The roof of our quadcopter carries the battery and an action camera, which press down with 30 N at full thrust. Straps up to 20 mm wide and 1.3 mm thick hold them on.

Positions are from the flight stack's centre, x across, nose toward -y. Eight 6 mm standoffs with M3 threads support the plate at (±12.7, -81.3), (±12.7, -44.6), (±12.7, 35.6) and (±10.7, 94.1).

Two camera plates, 1.5 ±0.2 mm thick with inner faces 22.1 mm apart, have tabs 4.6 mm long that enter from below at y -64 and -55. Between them a 14 mm lens barrel rises through the roof's level as it tilts up, to 70.5° at most, where it meets the roof at y -66.4. At the tail an 8.6 mm antenna tube on the centre line climbs rearward at 25°, starting at y 91.5, 6.6 mm below the roof. The roof also takes a small board with M2 screws on a 20 mm square, centred at y -5.4.

It gets wet and is knocked about. Save weight where you can; 2,000 are needed each year.

The longest span, 80.2 mm between the middle standoffs, sets the plate. With all 30 N at its middle the moment is 30 x 80.2 / 4 = 600 N mm. The plate is 32 mm wide and keeps about 18 mm of material across its openings there. At 2 mm thick that is 50 MPa, or 64 MPa with the load over the front cross slot, which 3K carbon fibre epoxy plate with its plies along x and y, at least 600 MPa in bending, bears easily, and it does not rust. It is routed from sheet.

Strap slots 1.6 mm wide run along both edges, so the battery can shift lengthwise for balance. The front pair is 55.2 mm long and the rear pair 26.3 mm.

A round-ended notch 18.6 mm wide gives the 14 mm barrel 2.3 mm on each side. A forked tail lets the antenna tube climb out. The tab slots are 1.8 mm wide to take the thickest sheet. Chevrons and other windows along the middle take out weight.

CAD program (CadQuery, mm):

```python
"""Top plate."""

import math
import cadquery as cq

PLATE_T = 2
SIDE_T = 1.5
SHEET_TOL = 0.2  # laminate comes this much over or under its thickness
BEVEL = 0.3
BODY_HALF = 16
M3_CLEAR = 3.2
M2_CLEAR = 2.2
MINI_STACK = 20  # M2 holes for a 20 x 20 board, centred on TOP_CLUSTER_Y and not on the flight stack
NOSE_POST = (12.7, -81.3)
FRONT_POST = (NOSE_POST[0], -44.6)
REAR_POST = (NOSE_POST[0], 35.6)
TAIL_POST = (10.7, 94.1)
LOBE_R = BODY_HALF - NOSE_POST[0]
TAIL_HALF = TAIL_POST[0] + LOBE_R
LENS_NOTCH_R, LENS_NOTCH_Y = 9.3, -66.4
TAIL_NOTCH_R, TAIL_NOTCH_Y = 4.2, 92.3
TAPER_Y, TAPER_R = (67.6, 74.6), 8
FORK_TIP_Y = 103.7
TOP_FORK = [(9.3, 98.2, 2), (7.4, FORK_TIP_Y, 2.5), (TAIL_NOTCH_R, FORK_TIP_Y, 1.2)]
CHEVRON_HALF, CHEVRON_RISE, CHEVRON_W = 6.9, 4.3, 2.1
FRONT_CHEVRONS = (-33.5, -7.5, 3)  # first apex, pitch, count
REAR_CHEVRONS = (38.9, 6.5, 4)
STRAP_X, STRAP_W = 13.1, 1.6
STRAP_SLOTS = ((-27.5, 27.7), (40.6, 66.9))
CROSS_SLOT, CROSS_YS = (16.8, 2), (-20.2, 17.1)
TOP_CLUSTER_Y = -5.4
PETAL = [(0, 1.4, 1.6), (5.9, 7.5, 1.5)]
DROP = [(0, 4.6, 1.2), (2.7, 7.8, 1.5), (0, 13.4, 0.8)]
DIAMOND = [(0, 22, 1), (2.9, 26, 1), (0, 30, 1)]
KITE = [(0, 63.2, 1), (4.4, 72.2, 1.5), (0, 77, 1.5)]
LEAF = [(1.5, 89.4, 0.9), (1.9, 80, 1.5), (8.8, 73.9, 1.1), (8.4, 80.4, 2)]
CAM_W = 20.1
SHIM_GAP = 1
SIDE_X = CAM_W / 2 + SHIM_GAP  # the 22 mm camera bay
TAB_L = 4.6
THICKEST_TAB = SIDE_T + SHEET_TOL
TAB_SLOT = (THICKEST_TAB + 0.1, TAB_L + 0.1)
SLOT_RELIEF = (2.5, 1.1)  # across each end of a slot, for the tab's square corners
TOP_TABS = (-64, -55)


def both(*points):
    """Each point, and its twin on the -x side."""
    return [(side * x, y) for x, y in points for side in (1, -1)]


def square(pitch, y=0):
    return both((pitch / 2, y - pitch / 2), (pitch / 2, y + pitch / 2))


def symmetric(half):
    """The corners of a whole outline from those of its +x half."""
    return half + [(-x, y, r) for x, y, r in reversed(half) if x]


def profile(corners):
    """A closed outline of lines and tangent arcs through corners (x, y, radius)."""
    turns = []
    for i, (x, y, r) in enumerate(corners):
        here = cq.Vector(x, y)
        back, ahead = ((cq.Vector(*c[:2]) - here).normalized() for c in (corners[i - 1], corners[(i + 1) % len(corners)]))
        half = math.acos(back.dot(ahead)) / 2
        reach = r / math.tan(half)
        turns.append((here + back * reach, here + (back + ahead).normalized() * (r / math.sin(half) - r), here + ahead * reach))
    last = turns[0][0]
    outline = cq.Workplane("XY").moveTo(last.x, last.y)
    for start, middle, end in turns:
        if (start - last).Length > 1e-6:
            outline = outline.lineTo(start.x, start.y)
        outline = outline.threePointArc(middle, end)
        last = end
    return outline.close()


LONG_POSTS = both(NOSE_POST, TAIL_POST)
SHORT_POSTS = both(FRONT_POST, REAR_POST)


def cluster(y=0):
    """Four rounded triangles that leave a cross between them."""
    petal = profile(symmetric(PETAL)).extrude(PLATE_T)
    return [petal.rotate((0, 0, 0), (0, 0, 1), turn).translate((0, y, 0)) for turn in range(0, 360, 90)]


def chevrons(first, pitch, count):
    """A row of V slots; their legs trail the way the row runs."""
    rise = math.copysign(CHEVRON_RISE, pitch)
    lean = math.atan2(rise, CHEVRON_HALF)
    r = CHEVRON_W / 2
    along, across = cq.Vector(math.cos(lean), math.sin(lean)) * r, cq.Vector(-math.sin(lean), math.cos(lean)) * r
    ends = [cq.Vector(CHEVRON_HALF, rise) + along + across * side for side in (-1, 1)]
    vee = profile(symmetric([(0, -r / math.cos(lean), 0.8), *((p.x, p.y, r) for p in ends), (0, r / math.cos(lean), 0.8)])).extrude(PLATE_T)
    return [vee.translate((0, first + i * pitch, 0)) for i in range(count)]


def cut_tab_slots(plate, ys):
    """Slots for the tabs of both side plates. Their inner flanks set the camera bay; the room for a thick sheet lies outboard."""
    width, length = TAB_SLOT
    x = SIDE_X + THICKEST_TAB / 2
    span = length - SLOT_RELIEF[1]
    return (
        plate
        .pushPoints(both(*((x, y) for y in ys)))
        .rect(width, span)
        .cutBlind(PLATE_T)
        .pushPoints(both(*((x, y + end * span / 2) for y in ys for end in (-1, 1))))
        .slot2D(*SLOT_RELIEF)
        .cutBlind(PLATE_T)
    )


nose_y = NOSE_POST[1] - LOBE_R
plate = (
    profile(symmetric([
        (LENS_NOTCH_R, LENS_NOTCH_Y, LENS_NOTCH_R), (LENS_NOTCH_R, nose_y, LOBE_R), (BODY_HALF, nose_y, LOBE_R),
        (BODY_HALF, TAPER_Y[0], TAPER_R), (TAIL_HALF, TAPER_Y[1], TAPER_R), (TAIL_HALF, TAIL_POST[1] + 2.2, LOBE_R),
        *TOP_FORK, (TAIL_NOTCH_R, TAIL_NOTCH_Y, TAIL_NOTCH_R)]))
    .extrude(PLATE_T)
    .faces(">Z")
    .edges()
    .chamfer(BEVEL)
)

windows = chevrons(*FRONT_CHEVRONS) + chevrons(*REAR_CHEVRONS) + cluster(TOP_CLUSTER_Y)
windows += [profile(symmetric(window)).extrude(PLATE_T) for window in (DROP, DIAMOND, KITE)]
windows += [profile([(side * x, y, r) for x, y, r in LEAF]).extrude(PLATE_T) for side in (1, -1)]
for window in windows:
    plate = plate.cut(window)

for start, end in STRAP_SLOTS:
    plate = plate.pushPoints(both((STRAP_X, (start + end) / 2))).slot2D(end - start, STRAP_W, 90).cutBlind(PLATE_T)
plate = plate.pushPoints([(0, y) for y in CROSS_YS]).slot2D(*CROSS_SLOT).cutBlind(PLATE_T)
plate = cut_tab_slots(plate, TOP_TABS)

result = (
    plate
    .pushPoints(LONG_POSTS + SHORT_POSTS)
    .circle(M3_CLEAR / 2)
    .cutBlind(PLATE_T)
    .pushPoints(square(MINI_STACK, TOP_CLUSTER_Y))
    .circle(M2_CLEAR / 2)
    .cutBlind(PLATE_T)
)
```
